A folded cage for an optical module is open underneath and needs a floor, fitted from below. Dimensions in mm, back from the mouth and up from the host board.

1. The cage walls are 0.25 thick with outer faces 19.15 apart. The port floor is 0.55 high.
2. Catches stand 0.40 proud of the walls, their upper tips 2.57 high: 0.7 wide at 10.95 on both sides, 1.7 wide at 35.7 near and 39.3 far.
3. Pin shoulders 2.7 wide reach the board at 13.2, 22.2, 31.2, 40.2 near; 17.7, 26.7, 35.7, 44.7 far. Wall feet 2 wide: 27.3 near, 31.8 far.
4. Each wall has a dovetail opening at 2.4, with a 1.74 neck and a 2.94 head, 1.04 to 2.17 high.
5. A contact spring hooks through the floor at 9.4, 4.43 and 7.38 either side of centre, with hooks 1 wide. Side springs clasp the walls at the mouth, 0.8 to 9.1 high; their hooks lie on the walls' outer faces, 8.4 to 9.55 back and from 1.6 high upwards.
6. A connector starts at 45.5.
7. A sprung heat sink presses the module down with 11 N.
8. Make 200,000 a year.

The floor has to hold the walls together as well as carry the module. I stamp it from 0.25 mm nickel silver in a progressive die, with flanges turned up outside the walls. Windows in the flanges snap over the catches with 0.1 mm of overtravel.

Slots 3 mm wide through the flange's bend let the 2.7 mm pin shoulders reach the board. The last far one passes a cut rear corner. Two more slots fit the wall feet with 0.1 mm of play at each end. At the mouth, where the flanges have not yet begun, a dovetail on each side rises into its wall and keeps the floor from dropping away.

Four dimples, 0.3 mm deep, stand on the board and carry the 11 N into it, so the thin floor does not sag between the walls. The plate ends at 44.6 mm, 0.9 mm ahead of the connector. Four holes take the spring's hooks.

The model, in FreeCAD:

```python
"""Bottom plate."""

import FreeCAD as App
import Part
from FreeCAD import Vector
from math import cos, radians, sin, tan

X, Y, Z = Vector(1, 0, 0), Vector(0, 1, 0), Vector(0, 0, 1)
T, R = 0.25, 0.25  # strip, and inside radius of its bends
CORNER, RELIEF = 0.15, 0.4  # of punched openings; beside a bend
PORT_W, PORT_H = 18.65, 8.8  # QSFP cage, SFF-8663
STANDOFF, REAR = 0.3, -60.4
FLOOR = STANDOFF + T
TOP = FLOOR + PORT_H + T
SIDE = PORT_W / 2 + T
SIDES = NEAR, FAR = -1, 1
PIN_FIRST, PIN_PITCH, PIN_LAST = -13.2, 9, -50.8
STAGGER = PIN_PITCH / 2
PINS = {NEAR: [PIN_FIRST - i * PIN_PITCH for i in range(4)] + [PIN_LAST]}
PINS[FAR] = [x - STAGGER for x in PINS[NEAR]]
FLOOR_END = -44.6  # open from here on for the host's connector
FLANGE_FRONT, FLANGE_STEP, FLANGE_TOP = -8, -10.1, 3.6
FLANGE_REAR, SEAT_L = {NEAR: -43, FAR: -41.4}, 1.6  # behind a flange the wall stands on the floor
BAND_LOW, BAND_TOP, BAND_L, SLOT_Y = 1.2, 2.8, 3, 9.1  # the flange passes each pin as a band
BANDS = {s: [x for x in PINS[s] if x > FLANGE_REAR[s]] for s in SIDES}
KEY_X, KEY_W, KEY_PLAY = {NEAR: -27.3, FAR: -27.3 - STAGGER}, 2, 0.1  # a foot of the wall that locates the plate
DOVE_X, DOVE_NECK, DOVE_W, DOVE_LOW, DOVE_TOP = -2.4, 1.6, 2.8, 1.1, 2.1  # dovetails that close the mouth, under the side springs
DOVE_Y = 8.9
DIMPLE_D, DIMPLES = 1.2, [(x, y) for x in (-16, -40) for y in (-6, 6)]  # standoffs that lead the heat sink's force into the board
WIDE = (6, 2.95, (0, 1, 4, 5))
HOOK_X = -9.4
HOOK_HOLE_L, HOOK_HOLE_W = 0.7, 1.2
LANCE_RISE, LANCE_ROOM, OVERTRAVEL = 20, 0.15, 0.1  # a window passes its lance's tip by the overtravel
FLANGE_LANCES = {s: [(-10.95, 2, 0.7, 1.2, 0), (x, 2, 1.7, 1.2, 0)] for s, x in ((NEAR, -35.7), (FAR, -39.3))}
BRIDGE = (2.4, 1.1, 0.3)  # a band keeps a flat rim beside its swell
SWELL_Z = (BAND_LOW + BAND_TOP) / 2


def prism(corners, u, v, reach):
    """A profile in the plane of u and v, extruded by reach each way; a corner is (u, v, radius)."""
    normal = u.cross(v)
    points = [u * a + v * b - normal * reach for a, b, r in corners]
    arcs = []
    for i, p in enumerate(points):
        r = corners[i][2]
        back = (points[i - 1] - p).normalize()
        ahead = (points[(i + 1) % len(points)] - p).normalize()
        half = back.getAngle(ahead) / 2
        middle = p + (back + ahead).normalize() * (r / sin(half) - r)
        arcs.append((p + back * (r / tan(half)), middle, p + ahead * (r / tan(half))))
    edges = []
    for i, arc in enumerate(arcs):
        edges.append(Part.LineSegment(arcs[i - 1][2], arc[0]).toShape())
        if corners[i][2] > 0:
            edges.append(Part.Arc(*arc).toShape())
    return Part.Face(Part.Wire(edges)).extrude(normal * (2 * reach))


def opening(u0, v0, u1, v1):
    """A rounded rectangle between two corners, as a punch."""
    return prism([(u0, v0, CORNER), (u1, v0, CORNER), (u1, v1, CORNER), (u0, v1, CORNER)], X, Y, PORT_W)


def centred(count, pitch):
    return [(i - (count - 1) / 2) * pitch for i in range(count)]


def on_side(part, s, y, x, z):
    """A part on the near or the far side, with its z pointing out of the cage."""
    return part.rotated(Vector(0, 0, 0), X, -90 * s).translated(Vector(x, s * y, z))


def lance_window(x, z, w, l, turn):
    """The window whose edge catches on a lance's tip."""
    tip = l * cos(radians(LANCE_RISE)) + T / 2 * sin(radians(LANCE_RISE)) - l / 2
    window = opening(-w / 2 - LANCE_ROOM, -l / 2 - LANCE_ROOM, w / 2 + LANCE_ROOM, tip + OVERTRAVEL)
    return window.rotated(Vector(0, 0, 0), Z, turn).translated(Vector(x, z, 0))


def bridge(l, w, h):
    """A strap cut along both sides and raised, about the middle of the sheet."""
    k = T / 2 * tan(radians(45 / 2))  # shift of a 45 degree corner from the middle line to a face
    inside, outside = 0.1, 0.1 + T  # of the bends
    half = [
        (l / 2 - h + k, h + T / 2, outside),
        (l / 2 + k, T / 2, inside),
        (l / 2 + T, T / 2, 0),
        (l / 2 + T, -T / 2, 0),
        (l / 2 - k, -T / 2, outside),
        (l / 2 - h - k, h - T / 2, inside),
    ]
    return prism(half + [(-x, z, r) for x, z, r in half[::-1]], X, Z, w / 2)


def hook_holes(count, pitch, hooks):
    """The holes in one wall for the hooks of an EMI spring."""
    return [
        opening(-HOOK_HOLE_L, -HOOK_HOLE_W / 2, 0, HOOK_HOLE_W / 2).translated(Vector(HOOK_X, centred(count, pitch)[i], 0))
        for i in hooks
    ]


def dovetail():
    """In x and z; it rises from the floor in the plane of the wall."""
    half = [
        (DOVE_NECK / 2, STANDOFF, 0),
        (DOVE_NECK / 2, DOVE_LOW, CORNER),
        (DOVE_W / 2, DOVE_LOW + (DOVE_W - DOVE_NECK) / 2, CORNER),
        (DOVE_W / 2, DOVE_TOP, CORNER),
    ]
    outline = prism(half + [(-x, z, r) for x, z, r in half[::-1]], X, Y, PORT_W)
    return outline.translated(Vector(DOVE_X, 0, 0))


WALL_Y = SIDE - T / 2
FLANGE_Y = SIDE + T / 2
FLANGE_SLOTS = {s: [(x, BAND_L, BAND_LOW) for x in BANDS[s]] + [(KEY_X[s], KEY_W + 2 * KEY_PLAY, FLOOR + R + KEY_PLAY)] for s in SIDES}


def flange(s):
    """In x and z."""
    corners = [
        (FLANGE_REAR[s], STANDOFF, 0), (FLANGE_FRONT, STANDOFF, 0), (FLANGE_FRONT, BAND_LOW, 0), (FLANGE_STEP, BAND_LOW, 0),
        (FLANGE_STEP, FLANGE_TOP, T),
    ]
    for x in BANDS[s]:
        corners += [
            (x + BAND_L / 2, FLANGE_TOP, T), (x + BAND_L / 2, BAND_TOP, CORNER),
            (x - BAND_L / 2, BAND_TOP, CORNER), (x - BAND_L / 2, FLANGE_TOP, T),
        ]
    corners.append((FLANGE_REAR[s], FLANGE_TOP, T))
    outline = prism(corners, X, Y, PORT_W)
    for x, l, top in FLANGE_SLOTS[s]:
        outline = outline.cut(opening(x - l / 2, 0, x + l / 2, top))
    for one in FLANGE_LANCES[s]:
        outline = outline.cut(lance_window(*one))
    return outline


def floor():
    """Both ends reach under the walls."""
    sheet = Part.makeBox(-FLOOR_END, 2 * SIDE, T, Vector(FLOOR_END, -SIDE, STANDOFF))
    for s in SIDES:
        for rear, front, y in ((REAR, FLANGE_REAR[s] - SEAT_L, SLOT_Y), (FLANGE_REAR[s] - RELIEF, FLANGE_FRONT + RELIEF, SLOT_Y),
                               (DOVE_X - DOVE_NECK / 2 - RELIEF, DOVE_X + DOVE_NECK / 2 + RELIEF, DOVE_Y)):
            sheet = sheet.cut(opening(rear, s * y, front, s * PORT_W))
    for hole in hook_holes(*WIDE):
        sheet = sheet.cut(hole)
    return sheet


def upturned(outline, s, y, root):
    """A flange or dovetail at y, with the bend that joins it to the floor at root."""
    inner, outer = s * (y - T / 2), s * (y + T / 2)
    edge = prism([
        (s * root, STANDOFF, 0), (outer, STANDOFF, R + T), (outer, TOP, 0),
        (inner, TOP, 0), (inner, FLOOR, R), (s * root, FLOOR, 0),
    ], Y, Z, -FLOOR_END)
    return edge.common(outline.rotated(Vector(0, 0, 0), X, 90))


plate = floor()
for s in SIDES:
    side = upturned(flange(s), s, FLANGE_Y, SLOT_Y)
    for x in BANDS[s]:
        l, w, h = BRIDGE
        gap = Part.makeBox(l, w, T, Vector(-l / 2, -w / 2, -T / 2))
        side = side.cut(on_side(gap, s, FLANGE_Y, x, SWELL_Z))
        side = side.fuse(on_side(bridge(l, w, h), s, FLANGE_Y, x, SWELL_Z))
    plate = plate.fuse(side).fuse(upturned(dovetail(), s, WALL_Y, DOVE_Y))

# dimples
dimples = [Part.makeCone(DIMPLE_D / 2, DIMPLE_D / 2 + STANDOFF, STANDOFF, Vector(x, y, 0)) for x, y in DIMPLES]
for dimple in dimples:
    plate = plate.fuse(dimple).cut(dimple.translated(Vector(0, 0, T)))

result = plate.removeSplitter()
Part.show(result)
```
